The upper shin of an adjustable prosthetic leg slides on a column and carries the socket's cradle. Datum: its lower end, on the axis; z up, x forward.

- Column: octagon 40 (x) by 38, corners cut by 8. Its top stands between z = 73 and 153, and must stop there.
- Cradle: rests at z = 175 on an outline reaching 34 forward, 42 back and 42 to each side. Its M4 screws come down at radius 41.8, at 125, 145, 215 and 235 degrees from x, and inward at z = 168.5 from both sides and behind.
- M14 screw on the axis; it shifts 1.5 each way along x with the column.
- Thumbwheel on that screw: 71 across, z = 159.8 to 174.6, to be reached from the front.
- A 5 mm ball on a 4.8 mm spring presses up on the wheel at x = 28. The spring stands at z = 143.
- M5 screw from behind at z = 46, its tip at x = -17.

Push-off, 130 N m, presses the column's top backward with 2.7 kN. Rain, dust; 100 a year.

A long guide, hollow walls and a wheel pocket in one piece would need a costly mould, so I sinter it in PA12. It is built upright to keep the guide straight.

- **Guide:** the column's octagon with 0.25 mm of play a side. Beside the rooms its walls are 2.5 thick, but 4 in the rear half from z = 55 to 105, where the column's top bears at full length. The lowest 12 mm are solid.
- **Rooms:** between guide and 2.2 mm skin, parted by ribs, to save mass. Holes in the bulkhead let the powder out, and small drains low down let water into the guide. None pierces the guide's front half, which push-off stretches.
- **Bulkhead:** 6 thick, its underside at z = 153, where it stops the column. A slot 17 long lets the screw follow the column.
- **Wheel pocket:** radius 37, so the wheel can shift by 1.5, with a window 37 wide in front.
- **Screws:** holes for brass heat-set inserts, as threads in nylon would wear.

The part in CadQuery (millimetres):

```python
"""Outer shin."""

from math import cos, hypot, radians, sin, sqrt
import cadquery as cq

HEAT_INSERT = {"rim": (3, 4, 3.8), "shin": (4, 5.6, 4.7), "tie": (4, 5.6, 8.1), "lock": (5, 6.4, 5.8)}  # brass heat-set inserts: thread, hole, length
CORE_D = 14
SLIDE_PLAY = 0.3  # a side, between printed faces that move
COLUMN_X = 40
COLUMN_Y = 38
COLUMN_CHAMFER = 8
SHIN_Z, SHIN_LENGTH = 140, 175
SHIN_ROWS = [
    (0, 28, 25, 30, 1, 19), (22, 30, 25.5, 31, 1, 19), (42, 31.7, 27, 32.5, 1.3, 19.5), (59, 33, 30, 34, 2, 20),
    (75, 34, 34, 35.5, 2.7, 20.5), (92, 34.3, 38.7, 37.3, 3.7, 21.5), (110, 34.3, 42, 39, 4.7, 22.5), (127, 34, 42.5, 40.5, 5.7, 24),
    (145, 34, 42, 41.7, 6.5, 26), (158, 34, 42, 42, 6.5, 26), (SHIN_LENGTH, 34, 42, 42, 6.5, 26),
]
SHIN_FRONT_R, SHIN_FRONT_CROWN, SHIN_SIDE_CROWN, SHIN_END_R = 15, 1.5, 3.5, 5.5
SHIN_WALL, GUIDE_WALL, SHIN_ROOM_FROM, BULKHEAD_T = 2.2, 2.5, 12, 6
GUIDE_BAND, GUIDE_BAND_WALL = (55, 105), 4  # the guide's rear half is thicker where the top of the drawn-out column bears on it
CORE_FLOAT = 1.5  # each way in the slot
RECESS_X, RECESS_W, RECESS_SPAN, RECESS_POINT, RECESS_FLOOR = 0.5, 12.5, (50, 144), 14, 29.5
RECESS_LEAN = 2.5
RECESS_RIM_W, RECESS_RIM_H, RECESS_BLENDS = 6.5, 1.5, (1.8, 1.2)
CALF_RECESS_W, CALF_RECESS_SPAN, CALF_RECESS_FLOOR, CALF_RECESS_BLEND = 24, (36, 146), 27, 2
SEAM_W, SEAM_DEPTH = 0.8, 0.3  # down the back, from the lock screw to the lower end
FURROW_Y, FURROW_R, FURROW_RUN_OUT = 8.5, 2.4, 24  # along both sides of the calf recess
LOCK_Z = 186
GUIDE_PLAY, GUIDE_LEAD_IN = 0.25, 1.2  # a side, before the column is coated
DRAIN_D, DRAIN_Y = 4, 25  # no drain pierces the guide's front half, which a step stretches
DRAIN_Z = SHIN_ROOM_FROM + DRAIN_D / 2 - 0.5
WHEEL_R = 35.5
WHEEL_POCKET_R, WHEEL_POCKET_DEPTH, WINDOW_W = WHEEL_R + CORE_FLOAT, 16, 37
DETENT_X = 28
DETENT_HOLE = 5.4
DETENT_DEPTH = 16
CRADLE_SCREW_Z = 308.5
CRADLE_SCREW_ANGLES = (90, 180, 270)
TIE_R = 41.8
TIE_ANGLES = (125, 145, 215, 235)
TIE_HOLE_DEPTH = 10.5


def even(rows, count):
    """Rows at even steps, on curves that pass through the given ones and never overshoot them."""
    steps = [hypot(b[0] - a[0], max(abs(v - u) for u, v in zip(a[1:], b[1:]))) for a, b in zip(rows, rows[1:])]
    rates = [[(v - u) / h for u, v in zip(a, b)] for a, b, h in zip(rows, rows[1:], steps)]
    slopes = [rates[0], *([2 * p * q / (p + q) if p * q > 0 else 0 for p, q in zip(a, b)] for a, b in zip(rates, rates[1:])), rates[-1]]
    out = []
    for i in range(count):
        s, k = i * sum(steps) / (count - 1), 0
        while k < len(steps) - 1 and s > steps[k]:
            s, k = s - steps[k], k + 1
        t, h = s / steps[k], steps[k]
        out.append([(1 + 2 * t) * (1 - t) ** 2 * a + t * (1 - t) ** 2 * h * p + t * t * (3 - 2 * t) * b + t * t * (t - 1) * h * q
                    for a, b, p, q in zip(rows[k], rows[k + 1], slopes[k], slopes[k + 1])])
    return out


def polar(r, angle, z=0.0):
    return cq.Vector(r * cos(radians(angle)), r * sin(radians(angle)), z)


def radial(r, angle, z):
    """A workplane that faces outward from the shin's axis; its y points up."""
    return cq.Workplane(cq.Plane(polar(r, angle, z), polar(1, angle + 90), polar(1, angle)))


def level(z):
    return cq.Workplane("XY", origin=(0, 0, z))


def rounded(wire, radius, where=lambda v: True):
    """The flat wire with the chosen corners rounded."""
    face = cq.Face.makeFromWires(wire)
    return face.fillet2D(radius, [v for v in face.Vertices() if where(v)]).outerWire()


def loft(*wires):
    return cq.Workplane(obj=cq.Solid.makeLoft(list(wires)).clean())


def column_section(z, grow=0.0):
    """The octagon on which the two shins slide."""
    x, y, corner = COLUMN_X / 2 + grow, COLUMN_Y / 2 + grow, COLUMN_CHAMFER + grow * (2 - sqrt(2))
    side = [(x, y - corner), (x - corner, y), (corner - x, y), (-x, y - corner)]
    return level(z).polyline([*side, *[(u, -v) for u, v in side[::-1]]]).close()


def shin_section(z, front, rear, half, rear_crown, rear_r, grow=0.0):
    """Four crowned faces with round corners."""
    front, rear, half = front + grow, rear + grow, half + grow
    x0, x1, y = -rear + rear_crown, front - SHIN_FRONT_CROWN, half - SHIN_SIDE_CROWN
    section = (
        level(z)
        .moveTo(x1, -y)
        .threePointArc((front, 0), (x1, y))
        .threePointArc((0, half), (x0, y))
        .threePointArc((-rear, 0), (x0, -y))
        .threePointArc((0, -half), (x1, -y))
        .close()
        .val()
    )
    section = rounded(section, SHIN_FRONT_R + grow, lambda v: v.X > 0)
    return rounded(section, rear_r + grow, lambda v: abs(v.X - x0) < 1e-4)


def shin_body(grow=0.0):
    return loft(*[shin_section(*row, grow=grow) for row in even(SHIN_ROWS, 12)])


def recess_outline(y, grow):
    """The long hexagon of a side recess on the plane at y."""
    half, tip = RECESS_W / 2 + grow, (RECESS_SPAN[1] - RECESS_SPAN[0]) / 2 + grow + 2
    shoulder = tip - RECESS_POINT - grow / 2 - 2
    outline = (
        cq.Workplane("XZ", origin=(RECESS_X, y, sum(RECESS_SPAN) / 2))
        .transformed(rotate=(0, 0, -RECESS_LEAN))
        .polyline([(0, -tip), (half, -shoulder), (half, shoulder), (0, tip), (-half, shoulder), (-half, -shoulder)])
        .close()
        .val()
    )
    return rounded(outline, 2 + grow / 2)


def calf_recess():
    """The long recess at the back, with a furrow down each side of its floor."""
    low, high = CALF_RECESS_SPAN
    recess = loft(*[
        rounded(cq.Workplane("YZ", origin=(-depth, 0, (low + high) / 2)).rect(CALF_RECESS_W + 2 - taper, high - low).val(), 4)
        for depth, taper in ((CALF_RECESS_FLOOR, 4), (46, 0))
    ])
    for side in (1, -1):
        run_out = cq.Solid.makeCone(0.6, FURROW_R, FURROW_RUN_OUT, cq.Vector(-CALF_RECESS_FLOOR, side * FURROW_Y, low), cq.Vector(0, 0, 1))
        furrow = level(low + FURROW_RUN_OUT).center(-CALF_RECESS_FLOOR, side * FURROW_Y).circle(FURROW_R).extrude(high - low - FURROW_RUN_OUT - 3)
        recess = recess.union(cq.Workplane(obj=run_out)).union(furrow)
    return recess


def shin_rooms():
    """Four rooms between guide and skin, parted by a rib behind each face."""
    top = SHIN_LENGTH - WHEEL_POCKET_DEPTH - BULKHEAD_T
    height = top - SHIN_ROOM_FROM
    floor = level(SHIN_ROOM_FROM)
    rooms = (
        floor.rect(100, 100).extrude(height)
        .cut(level(SHIN_ROOM_FROM).rect(GUIDE_WALL, 100).extrude(height))
        .cut(level(SHIN_ROOM_FROM).rect(100, GUIDE_WALL).extrude(height))
        .cut(level(SHIN_ROOM_FROM).center(-25, 0).rect(50, CALF_RECESS_W + 3 * GUIDE_WALL).extrude(height))
        .cut(column_section(SHIN_ROOM_FROM, GUIDE_PLAY + GUIDE_WALL).extrude(height))
    )
    band = GUIDE_BAND[1] - GUIDE_BAND[0]
    front_half = level(GUIDE_BAND[0]).box(50, 100, band, centered=(False, True, False))
    rooms = rooms.cut(column_section(GUIDE_BAND[0], GUIDE_PLAY + GUIDE_BAND_WALL).extrude(band).cut(front_half))
    for side in (1, -1):  # an even wall behind each side recess
        rooms = rooms.cut(loft(recess_outline(side * (RECESS_FLOOR - SHIN_WALL), SHIN_WALL - 1.3), recess_outline(side * 46, SHIN_WALL + 1.5)))
    rooms = rooms.cut(
        level(top).center(DETENT_X, 0).rect(20, DETENT_HOLE + 2 * SHIN_WALL).extrude(-(DETENT_DEPTH - BULKHEAD_T + SHIN_WALL))
    )
    return rooms.intersect(shin_body(-SHIN_WALL))


def rim_tops(shin):
    """The raised faces round the two side recesses: the smallest faces that have a hole."""
    return sorted((face for face in shin.faces().vals() if len(face.innerWires()) == 1), key=lambda face: face.Area())[:2]


bulkhead = SHIN_LENGTH - WHEEL_POCKET_DEPTH
shin = shin_body().faces("<Z").edges().fillet(SHIN_END_R)

# a raised rim round each side recess
rims = [loft(recess_outline(side * RECESS_FLOOR, RECESS_RIM_W), recess_outline(side * 46, RECESS_RIM_W - 0.5)) for side in (1, -1)]
shin = shin.union(rims[0].union(rims[1]).intersect(shin_body(RECESS_RIM_H)))
for side in (1, -1):
    shin = shin.cut(loft(recess_outline(side * RECESS_FLOOR, -1), recess_outline(side * 46, 1.5)))
shin = shin.newObject([edge for top in rim_tops(shin) for edge in top.innerWires()[0].Edges()]).fillet(RECESS_BLENDS[0])
shin = shin.newObject([edge for top in rim_tops(shin) for edge in top.outerWire().Edges()]).fillet(RECESS_BLENDS[1])

# the calf recess, with a rounded mouth
mouth = cq.selectors.BoxSelector(
    (-50, -CALF_RECESS_W / 2 - 1, CALF_RECESS_SPAN[0]),
    (-CALF_RECESS_FLOOR - CALF_RECESS_BLEND, CALF_RECESS_W / 2 + 1, CALF_RECESS_SPAN[1] + 1),
)
shin = (
    shin.cut(calf_recess())
    .edges(mouth)
    .filter(lambda edge: abs(edge.tangentAt(0.5).x) < 0.7)  # not the recess's own corners, which run inward
    .fillet(CALF_RECESS_BLEND)
)
seam = cq.Workplane("XY").center(-CALF_RECESS_FLOOR, 0).rect(2 * CALF_RECESS_FLOOR, SEAM_W).extrude(LOCK_Z - SHIN_Z)
shin = shin.cut(seam.cut(shin_body(-SEAM_DEPTH)))

# guide for the column, with a lead-in
shin = shin.cut(column_section(0, GUIDE_PLAY).extrude(bulkhead - BULKHEAD_T))
shin = shin.cut(loft(column_section(0, GUIDE_PLAY + GUIDE_LEAD_IN).val(), column_section(2 * GUIDE_LEAD_IN, GUIDE_PLAY).val()))
shin = shin.cut(shin_rooms())

# wheel pocket, its window, the core screw's slot, the detent's bore and the powder holes
pocket = level(bulkhead).circle(WHEEL_POCKET_R).extrude(WHEEL_POCKET_DEPTH + 1)
window = level(bulkhead).center(25, 0).rect(50, WINDOW_W).extrude(WHEEL_POCKET_DEPTH + 1)
shin = (
    shin.cut(pocket.union(window))
    .cut(level(bulkhead).slot2D(CORE_D + 2 * CORE_FLOAT, CORE_D + 2 * SLIDE_PLAY).extrude(-BULKHEAD_T))
    .cut(level(bulkhead).center(DETENT_X, 0).circle(DETENT_HOLE / 2).extrude(-DETENT_DEPTH))
    .cut(level(bulkhead).polarArray(31, 45, 360, 4).circle(3.5).extrude(-(BULKHEAD_T + 1)))
)
for angle in CRADLE_SCREW_ANGLES:
    shin = shin.cut(radial(WHEEL_POCKET_R - 1, angle, CRADLE_SCREW_Z - SHIN_Z).circle(HEAT_INSERT["shin"][1] / 2).extrude(10))
ties = [polar(TIE_R, angle).toTuple()[:2] for angle in TIE_ANGLES]
shin = shin.cut(level(SHIN_LENGTH).pushPoints(ties).circle(HEAT_INSERT["tie"][1] / 2).extrude(-TIE_HOLE_DEPTH))
shin = shin.cut(radial(0, 180, LOCK_Z - SHIN_Z).circle(HEAT_INSERT["lock"][1] / 2).extrude(CALF_RECESS_FLOOR + 1))

# the rear rooms drain into the guide, and the front ones through the side ribs into them
for angle in (135, 225):
    shin = shin.cut(radial(0, angle, DRAIN_Z).circle(DRAIN_D / 2).extrude(COLUMN_X / 2 + 2 * GUIDE_WALL + 0.5))
shin = shin.cut(
    cq.Workplane("YZ")
    .pushPoints([(side * DRAIN_Y, DRAIN_Z) for side in (1, -1)])
    .circle(DRAIN_D / 2)
    .extrude(GUIDE_WALL, both=True)
)

result = shin
```
